Behind a servo motor's tube, this housing carries the rear bearing, encoder and connector. From its front joint face rearward, in mm, with angles anticlockwise from horizontal seen from the rear, it meets the tube's cross-shaped end (57.6 across, arms 36.4 wide), its 50 H7 bore and a 2 mm pin (radius 27.9, 20°, 4 long); four M4 bolts, 8.7 deep, on a 57 circle at 59°; a sliding 10 × 26 × 8 bearing from −5 to 3, with 1.9 of spring and shim behind; a 4.2 × 10.4 socket at radius 18.7, 90°; sensor leads at 40°, passed through with their 2.4 × 4.8 plug; a 36 wide encoder on M3 screws at depth 15, radius 21, 0° and 180°, with an earth screw at 152°; a 25 square connector 28.4 above the axis, centred at 21.5, with M2.5 screws on a 19.8 square and an 11.85 lead bush; and a cover at 41 with a 49.96 spigot and M3 screws on a 56.6 circle at 32°. Bolts pull 3.9 kN, the bearing 59 N; 12,000 a year, jet-proof, within 58 square.

So many seats, bosses and openings in one piece call for a die casting in A380, machined only where something fits.

- **Bearing:** the seat is 26 G7, so the outer ring can slide under its spring. It is turned in the same chucking as the 49.99 mm spigot, which keeps the two on one axis.
- **Shield:** the socket's window is cored, then milled to 12 × 5 mm. A second cored slot passes the sensor leads and their plug.
- **Encoder room:** three bosses rise to 15 mm for the encoder and earth screws. Two ribs on the wall give depth to the connector's front and rear threads.
- **Connector pad:** milled flat, with a 12 mm lead hole.
- **Corners:** all eight are cored, from one end or both, because thick lumps of metal would draw porosity. The M4 threads are 11.5 mm deep, 2.8 mm past the bolt's tip.
- **Cover joint:** a 50 mm bore with a lead-in for its O-ring.

The part in build123d (millimetres):

```python
"""Rear housing. Z runs rearward along the shaft's axis from the front joint face, and Y is up."""

import math
from build123d import *

BODY_LENGTH = 155.5
STOCK = 0.5  # machining stock on the castings
TOOL_R = 0.2  # root of turned shoulders
CAST_R = 0.8  # inside corners of the castings
CORE_DRAFT = 3.5  # on short cores
LEAD_IN = 0.5
BREAK = 0.3
HOLE_CHAMFER = 0.2
FLANGE = 58
AXIS_HEIGHT = FLANGE / 2
TIE_CIRCLE, TIE_ANGLE = 57, 59
TIE_D = 4
SHOULDER_BORE = 21  # clears the bearing's inner ring
RIBS, RIB_T = 6, 2.2
BORE = 50  # H7
SPIGOT_D, SPIGOT_L, SPIGOT_INSIDE = 49.99, 5.5, 44  # a push fit in the tube, where it centres the rear bearing
SPIGOT_LEAD = 0.8
GROOVE_D, GROOVE_W, GROOVE_FROM = 47.6, 2, 1.5
DOWEL_R, DOWEL_ANGLE, DOWEL_SLIP, DOWEL_DEPTH = 27.9, 20, 2.1, 4.5  # tight in the tube, free in the castings
REAR_BEARING, REAR_BEARING_AT = (10, 26, 8, 14, 21.6), 106.5
REAR_SEAT_D = REAR_BEARING[1] + 0.02
WAVE_HIGH = 1.4
SHIM_T = 0.5  # chosen in steps of 0.1 to set the wave washer's height
ARM, REACH = 18.2, 28.8
EDGE_R, HOLLOW_R = 1.5, 3
REAR_L, COVER_T = 41, 3
REAR_AT = BODY_LENGTH - COVER_T - REAR_L
REAR_ARM, SWELL_L, REAR_DRAFT = 20, 7.5, 0.9
SHIELD_FROM = 4.5
REAR_HUB_D = 31
ROOM_D, ROOM_DRAFT, ROOM_R = 47.5, 1.7, 0.6
WINDOW_R, WINDOW_W, WINDOW_SPAN, SENSOR_SPAN = 18.7, 2.8, 18, 12  # cored ways through the shield for the phase socket and the sensor's plug
SOCKET_WAY = (12, 5, 2.1)  # the first is milled out to this
BOSS_R, BOSS_TOP, BOSS_W, BOSS_SCREW, BOSS_THREAD = 21, 15, 6.4, 3, 7.5  # for the encoder's tether and the earth lead
EARTH_ANGLE = 152
BOSS_ANGLES = (0, 180, EARTH_ANGLE)
PAD_RIB_AT, PAD_RIB_D, PAD_RIB_END = 22.8, 4.8, 34.5
PAD_HEIGHT, PAD_W, PAD_R = 28.4, 25.6, 3.2
TIE_CORE, FRONT_CORE, REAR_CORE = (3.1, 9), (4.2, 15), (4.6, 17)  # diameter and depth
LEAD_HOLE = 12
TIE_THREAD = 11.5  # every blind thread is tapped 3.5 pitches or more past its screw's tip, 2.5 of them for the tap's lead
COVER_CIRCLE, COVER_ANGLE = 56.6, 32
COVER_SCREW = 3
COVER_THREAD = 7
PITCH = {2.5: 0.45, 3: 0.5, 4: 0.7}
STATOR_TURN = 60  # the stator's turn about the axis, from which the sensor's angle counts
SENSOR_ANGLE = -20
SWIVEL_AT = 133
BASE_HOLES = 19.8
BASE_SCREW = 2.5
BASE_THREAD = 5.7
ON_BASE = (Align.CENTER, Align.CENTER, Align.MIN)
UNDER = (Align.CENTER, Align.CENTER, Align.MAX)
FLIP = Rot(180, 0, 0)


def lean(depth, angle):
    return depth * math.tan(math.radians(angle))


def polar(radius, angle):
    return radius * math.cos(math.radians(angle)), radius * math.sin(math.radians(angle))


def profile(points):
    """A half section for a revolve about Z, through (r, z) or (r, z, corner radius)."""
    with BuildSketch() as section:
        Polygon(*[p[:2] for p in points], align=None)
        for r, z, radius in [p for p in points if len(p) == 3]:
            fillet(section.vertices().sort_by_distance((r, z, 0))[0], radius)
    return Plane.XZ * section.sketch


def cross(arm, reach, z):
    """The body's section."""
    with BuildSketch(Plane.XY.offset(z)) as section:
        RectangleRounded(2 * reach, 2 * arm, EDGE_R)
        RectangleRounded(2 * arm, 2 * reach, EDGE_R)
        fillet(section.vertices().sort_by_distance((0, 0, 0))[:4], HOLLOW_R)
    return section.sketch


def spigot_contour(face, way, d=SPIGOT_D):
    """The turned spigot, from its tip to the joint face; way is the side that it stands on."""
    r, tip = d / 2, face + way * SPIGOT_L
    return [(r - lean(SPIGOT_LEAD + STOCK, 30), tip + way * STOCK), (r, tip - way * SPIGOT_LEAD), (r, face, TOOL_R), (FLANGE * 0.72, face)]


def spigot_cut(face, way, d=SPIGOT_D):
    contour = spigot_contour(face, way, d)
    return profile([*contour, (contour[-1][0], contour[0][1])])


def groove_edges(face, way):
    return face + way * GROOVE_FROM, face + way * (GROOVE_FROM + GROOVE_W)


def groove_cut(face, way):
    near, far = groove_edges(face, way)
    return profile([(GROOVE_D / 2, near), (BORE / 2, near), (BORE / 2, far), (GROOVE_D / 2, far)])


def spigot_casting(face, way):
    """The cast flank that the spigot is turned from, from its tip to the joint face's stock."""
    outer = SPIGOT_D / 2 + STOCK
    return [(outer - lean(SPIGOT_L, 2), face + way * SPIGOT_L), (outer, face + way * STOCK, CAST_R)]


def bore_cut(contour):
    return profile([(0, contour[0][1]), *contour, (0, contour[-1][1])])


def drilled_depth(d, thread):
    return thread + 2 * PITCH[d]


def tapped_hole(d, thread, mouth=0):
    """A blind tapped hole, down from z = 0, with its chamfer and its 140 degree drill point."""
    core, depth = (d - PITCH[d]) / 2, drilled_depth(d, thread)
    with BuildPart() as hole:
        revolve(bore_cut([(d / 2 + 2 * mouth, mouth), *[(d / 2, -mouth)] * bool(mouth), (d / 2, -thread), (core, -thread), (core, -depth), (0.01, -depth - lean(core, 20))]), Axis.Z)
    return hole.part


def dowel_hole(d, point):
    """A blind hole for a spring pin, down from z = 0, made by a drill with that point angle."""
    with BuildPart() as hole:
        revolve(bore_cut([(d / 2, 0), (d / 2, -DOWEL_DEPTH), (0.01, -DOWEL_DEPTH - lean(d / 2, 90 - point / 2))]), Axis.Z)
    return hole.part


def pockets(hub_d, depth):
    """Cored pockets between a bearing hub and its spigot, from z = 0 up; they leave the radial ribs."""
    with BuildPart() as cores:
        with BuildSketch() as mouths:
            Circle(SPIGOT_INSIDE / 2)
            Circle(hub_d / 2, mode=Mode.SUBTRACT)
            with PolarLocations(SPIGOT_INSIDE / 2, RIBS):
                Rectangle(SPIGOT_INSIDE / 2, RIB_T, mode=Mode.SUBTRACT)
            fillet(mouths.vertices(), 1.6)
        extrude(amount=depth, taper=CORE_DRAFT)
        fillet(cores.edges().group_by(Axis.Z)[-1], CAST_R)
    return cores.part


DOWEL_AT = polar(DOWEL_R, DOWEL_ANGLE)


def housing_bore(face, way, depth, inside):
    """The bore for the cover's spigot, with the O-ring's lead-in."""
    r = BORE / 2
    return [(r + lean(SPIGOT_LEAD + STOCK, 20), face - way * STOCK), (r, face + way * SPIGOT_LEAD), (r, face + way * depth, TOOL_R), (inside, face + way * depth)]


REAR_SEAT_END = REAR_BEARING_AT + REAR_BEARING[2] + WAVE_HIGH + SHIM_T - REAR_AT
REAR_SEAT_CONTOUR = [(REAR_SEAT_D / 2 + LEAD_IN + STOCK, -SPIGOT_L - STOCK), (REAR_SEAT_D / 2, LEAD_IN - SPIGOT_L), (REAR_SEAT_D / 2, REAR_SEAT_END, TOOL_R),
                     (SHOULDER_BORE / 2, REAR_SEAT_END), (SHOULDER_BORE / 2, SWELL_L + STOCK)]
COVER_BORE_CONTOUR = housing_bore(REAR_L, -1, SPIGOT_L + STOCK, BORE / 2 - 1.5)
SENSOR_WAY = STATOR_TURN + SENSOR_ANGLE


def encoder_room():
    """The rear housing's hollow, less the bosses and the ribs that take the connector's screws."""
    back = REAR_L + STOCK
    with BuildPart() as room:
        with Locations((0, 0, SWELL_L)):
            Cone(ROOM_D / 2, ROOM_D / 2 + lean(back - SWELL_L, ROOM_DRAFT), back - SWELL_L, align=ON_BASE, rotation=(0, 0, -90))
        with BuildSketch(Plane.XY.offset(BOSS_TOP)):
            with Locations(*[Rot(0, 0, a) * Pos(BOSS_R + 2, 0) for a in BOSS_ANGLES]):
                SlotCenterToCenter(4, BOSS_W)
        extrude(amount=BOSS_TOP - SWELL_L + 0.2, dir=(0, 0, -1), taper=-CORE_DRAFT, mode=Mode.SUBTRACT)
        with BuildSketch(Plane.XY.offset(PAD_RIB_END)):
            with Locations((0, PAD_RIB_AT + 2)), GridLocations(BASE_HOLES, 0, 2, 1):
                SlotCenterToCenter(4, PAD_RIB_D, rotation=90)
        extrude(amount=PAD_RIB_END - SWELL_L + 0.2, dir=(0, 0, -1), taper=-ROOM_DRAFT, mode=Mode.SUBTRACT)
        roots = [edge for edge in room.faces().sort_by(SortBy.AREA)[-1].edges() if edge.geom_type not in (GeomType.CIRCLE, GeomType.LINE)]
        fillet([*room.edges().group_by(Axis.Z)[0], *roots], ROOM_R)
    return room.part


def corner_core(d, depth):
    with BuildPart() as core:
        Cone(d / 2, d / 2 - lean(depth, ROOM_DRAFT), depth, align=ON_BASE)
        fillet(core.edges().sort_by(Axis.Z)[-1], CAST_R)
    return core.part


def rear_housing_casting():
    seat, floor, mouth = REAR_BEARING[1] / 2 - BREAK, REAR_SEAT_END - STOCK, SHOULDER_BORE / 2 - STOCK
    back = REAR_L + STOCK
    with BuildPart() as casting:
        loft([cross(ARM, REACH, -STOCK), cross(REAR_ARM, AXIS_HEIGHT, SWELL_L)], ruled=True)
        extrude(cross(REAR_ARM, AXIS_HEIGHT, SWELL_L), amount=back - SWELL_L, taper=REAR_DRAFT)
        revolve(bore_cut([*spigot_casting(0, -1), (SPIGOT_D / 2 + 1.4, -STOCK), (SPIGOT_D / 2 + 1.4, 0)]), Axis.Z)
        add(encoder_room(), mode=Mode.SUBTRACT)
        revolve(bore_cut([(seat, -SPIGOT_L), (seat - lean(floor + SPIGOT_L, 3), floor, CAST_R), (mouth, floor), (mouth - lean(3, 6), SWELL_L)]), Axis.Z, mode=Mode.SUBTRACT)
        with Locations((0, 0, -SPIGOT_L)):
            add(pockets(REAR_HUB_D, SPIGOT_L + SHIELD_FROM), mode=Mode.SUBTRACT)
        with BuildSketch(Plane.XY.offset(SWELL_L)):  # ways for the phase socket and for the sensor's pair
            for middle, span in ((90, WINDOW_SPAN), (SENSOR_WAY, SENSOR_SPAN)):
                SlotArc(CenterArc((0, 0), WINDOW_R, middle - span / 2, span, mode=Mode.PRIVATE), WINDOW_W)
        extrude(amount=SWELL_L - SHIELD_FROM + 0.1, dir=(0, 0, -1), taper=-5.5, mode=Mode.SUBTRACT)
        with Locations((0, 0, -STOCK)):  # the eight corners are cored against porosity
            with PolarLocations(TIE_CIRCLE / 2, 4, start_angle=TIE_ANGLE):
                add(corner_core(*TIE_CORE), mode=Mode.SUBTRACT)
            with PolarLocations(COVER_CIRCLE / 2, 4, start_angle=90 - TIE_ANGLE):
                add(corner_core(*FRONT_CORE), mode=Mode.SUBTRACT)
        with Locations((0, 0, back)), PolarLocations(TIE_CIRCLE / 2, 4, start_angle=TIE_ANGLE), Locations(FLIP):
            add(corner_core(*REAR_CORE), mode=Mode.SUBTRACT)
    return casting.part


pad = Plane(origin=(0, PAD_HEIGHT, SWIVEL_AT - REAR_AT), x_dir=(1, 0, 0), z_dir=(0, 1, 0))
with BuildPart() as housing:
    add(rear_housing_casting())
    revolve(spigot_cut(0, -1), Axis.Z, mode=Mode.SUBTRACT)
    revolve(groove_cut(0, -1), Axis.Z, mode=Mode.SUBTRACT)
    revolve(bore_cut(REAR_SEAT_CONTOUR), Axis.Z, mode=Mode.SUBTRACT)
    split(bisect_by=Plane.XY.offset(REAR_L), keep=Keep.BOTTOM)
    revolve(bore_cut(COVER_BORE_CONTOUR), Axis.Z, mode=Mode.SUBTRACT)
    with PolarLocations(TIE_CIRCLE / 2, 4, start_angle=TIE_ANGLE), Locations(FLIP):
        add(tapped_hole(TIE_D, TIE_THREAD, HOLE_CHAMFER), mode=Mode.SUBTRACT)
    with Locations(Pos(*DOWEL_AT) * FLIP):
        add(dowel_hole(DOWEL_SLIP, 140), mode=Mode.SUBTRACT)
    with BuildSketch():
        with Locations((0, WINDOW_R)):
            RectangleRounded(*SOCKET_WAY)
    extrude(amount=SWELL_L + STOCK, mode=Mode.SUBTRACT)
    with Locations((0, 0, REAR_L)), PolarLocations(COVER_CIRCLE / 2, 4, start_angle=COVER_ANGLE):
        add(tapped_hole(COVER_SCREW, COVER_THREAD, HOLE_CHAMFER), mode=Mode.SUBTRACT)
    with Locations(*[(*polar(BOSS_R, a), BOSS_TOP) for a in BOSS_ANGLES]):
        add(tapped_hole(BOSS_SCREW, BOSS_THREAD), mode=Mode.SUBTRACT)
    with BuildSketch(pad):
        RectangleRounded(PAD_W, PAD_W, PAD_R)
    extrude(amount=1, mode=Mode.SUBTRACT)
    with Locations(pad):
        Cylinder(LEAD_HOLE / 2, 8, align=UNDER, mode=Mode.SUBTRACT)
        with GridLocations(BASE_HOLES, BASE_HOLES, 2, 2):
            add(tapped_hole(BASE_SCREW, BASE_THREAD, HOLE_CHAMFER), mode=Mode.SUBTRACT)

result = housing.part
```
